Between a fan's clamp and its head stands a short neck. It turns on the clamp, and the head tilts on it.

Heights are from the floor of the clamp's collar, on the turning axis.
- Collar: 24.8 mm bore, 9 mm high. A post rises in it, 12 mm thick at the floor and about 8 mm from 17 mm up, and ends at 31 mm.
- A washer on the post holds down a coil spring, 12 mm outside and 10.5 mm long as fitted, which must press the neck on to the floor with 95 N.
- At the rear of the post is a stop, 20° wide and 8 mm high, out to 9.2 mm radius. Turning ends at 160° each way.
- Tilt axis: 84 mm up. The head's lug is 18 mm wide with 11 mm radius, clamped by an M5 x 30 wing screw with up to 800 N. Its heels need a flat stop 11.3 mm below the axis, where they land 13 mm in front of it and behind it.
- The head's case starts 23.5 mm above the axis.
- Head: 0.69 kg, centred 66 mm beyond the axis; the neck may also lie level.
- In full view. Yearly: 200,000.

With the neck level, the head's weight bends the waist by 0.69 x 9.81 x 0.12 = 0.8 N m. A tube of 19.8 mm with walls of about 2.5 mm bears that at under 2 MPa, so ABS is ample, and the shape is free to follow the joints at its ends.

The foot is 24.4 mm across, with 0.2 mm of play all round in the collar. Inside, a 2.5 mm web carries the spring 20.5 mm above the floor and lets the post through. A 20° rib at the front of the foot meets the post's stop.

The top is a fork with an 18.2 mm slot. Its cheeks are parallel where they grip the lug and flare above, to lead it in. Each is 3.9 mm thick, so the screw can draw them together. A hexagon pocket holds the nut, so one hand can work the screw. The fork's flat floor stops the tilt.

It is injection moulded, split lengthwise. One core draws up out of the fork and one down out of the foot, which keeps the wall even.

The model, in CadQuery:

```python
"""Neck. The floor of the clamp's collar lies at z = 59, and the front is toward -y."""

import math

import cadquery as cq

PIVOT_Z = 143
LUG_W = 18
FORK_W, FORK_DEPTH, FORK_PLAY, NUT_X = 26, 11.3, 0.2, -11.5
NECK = [(12.2, 68), (10.8, 76), (9.9, 87), (10.9, 100), (12.7, 112), (14.3, 126), (16, PIVOT_Z)]  # radius, z
NECK_WALL, NECK_WEB_Z = 2.5, 77
NECK_GATE_Y = 14.6
COLLAR_FLOOR = 59
SWIVEL_PLAY = 0.2
POST_FOOT_R, POST_R, SWIVEL_STOP = 6, 4, 160  # the neck turns on a post of the upper jaw, so far each way
BRAKE_Z = NECK_WEB_Z + NECK_WALL


def polar(radius, angle):
    return radius * math.cos(math.radians(angle)), radius * math.sin(math.radians(angle))


def turned(*points):
    """A solid of revolution about z, from its corners (radius, z)."""
    return cq.Workplane("XZ").polyline(points).close().revolve()


def neck_body():
    """The waisted post as a solid, with a ball about the tilt axis on top."""
    ball = NECK[-1][0]
    x, z = polar(ball, 45)
    return (
        cq.Workplane("XZ")
        .moveTo(*NECK[0])
        .spline(NECK[1:], includeCurrent=True)
        .threePointArc((x, PIVOT_Z + z), (0, PIVOT_Z + ball))
        .lineTo(0, COLLAR_FLOOR)
        .lineTo(NECK[0][0], COLLAR_FLOOR)
        .close()
        .revolve()
    )


def fork_room():
    """The slot of the fork and the hollow under it, which one core draws upward. The cheeks are parallel where they grip the lug, and flare to lead it in."""
    floor, waist, half = PIVOT_Z - FORK_DEPTH, NECK[2], (LUG_W + FORK_PLAY) / 2
    cheek = [(half - 0.6, NECK_WEB_Z), (half, floor), (half, PIVOT_Z + 6), (half + 1.5, PIVOT_Z + 25)]
    wall = [(r - NECK_WALL, z) for r, z in NECK[3:-1]] + [(NECK[-2][0] - NECK_WALL + 0.5, floor + 1)]
    room = (
        cq.Workplane("XZ")
        .moveTo(waist[0] - NECK_WALL - 0.5, BRAKE_Z)
        .spline(wall, tangents=[(0.02, 1), (0.08, 1)], includeCurrent=True)
        .lineTo(0, floor + 1)
        .lineTo(0, BRAKE_Z)
        .close()
        .revolve()
    )
    slot = cq.Workplane("XY", origin=(0, 0, floor)).box(FORK_W, 60, 40, centered=(True, True, False))
    cheeks = (
        cq.Workplane("XZ")
        .polyline(cheek + [(-x, z) for x, z in cheek[::-1]])
        .close()
        .extrude(30, both=True)
    )
    return room.union(slot).intersect(cheeks)


def swivel_stop(inner, outer, angle, height, draft):
    """A sector that stands on the collar's floor; that of the neck meets that of the jaw at the ends of the swivel."""
    half = (180 - SWIVEL_STOP) / 2
    corners = [polar(inner, angle - half), polar(outer, angle - half), polar(outer, angle + half), polar(inner, angle + half)]
    foot = cq.Wire.makePolygon([cq.Vector(x, y, COLLAR_FLOOR) for x, y in corners], close=True)
    top = foot.offset2D(-height * math.tan(math.radians(draft)), "intersection")[0]
    return cq.Workplane(obj=cq.Solid.makeLoft([foot, top.moved(cq.Location((0, 0, height)))], True))


def hexagon(flat):
    """The corners of a hexagon, from the radius to its flats."""
    return [polar(flat / math.cos(math.radians(30)), 60 * i) for i in range(6)]


nut_side = cq.Plane(origin=(NUT_X, 0, PIVOT_Z), xDir=(0, 1, 0), normal=(-1, 0, 0))
hollow, hole = NECK[0][0] - NECK_WALL, POST_R + 0.1 + SWIVEL_PLAY

neck = neck_body().intersect(cq.Workplane("XY").box(FORK_W, 60, 2 * PIVOT_Z + 60)).cut(fork_room())

# a small flat at the rear edge of the fork's floor, where the gate is cut off flush
neck = neck.cut(
    cq.Workplane("XY", origin=(0, NECK_GATE_Y, PIVOT_Z - FORK_DEPTH))
    .box(LUG_W, NECK_WALL, FORK_DEPTH, centered=(True, False, True))
)

# pocket for an M5 nut
neck = neck.union(cq.Workplane(nut_side).circle(7).extrude(4.5, taper=3))
neck = neck.cut(
    cq.Workplane(nut_side)
    .polyline(hexagon(4.1))
    .close()
    .workplane(offset=5)
    .polyline(hexagon(4.1 + 5 * math.tan(math.radians(0.6))))
    .close()
    .loft(ruled=True)
)
neck = neck.cut(cq.Workplane(nut_side).circle(2.75).extrude(-FORK_W))

# hollow for the post, which passes through the web that the spring stands on
foot = turned(
    (0, COLLAR_FLOOR),
    (hollow, COLLAR_FLOOR),
    (hollow - 0.2, NECK[0][1]),
    (hollow - 1.8, NECK_WEB_Z),
    (hole, NECK_WEB_Z),
    (hole, BRAKE_Z),
    (0, BRAKE_Z),
).cut(swivel_stop(POST_FOOT_R + 0.6, hollow + 1, -90, BRAKE_Z - COLLAR_FLOOR, -0.6))
neck = neck.cut(foot)

result = neck
```
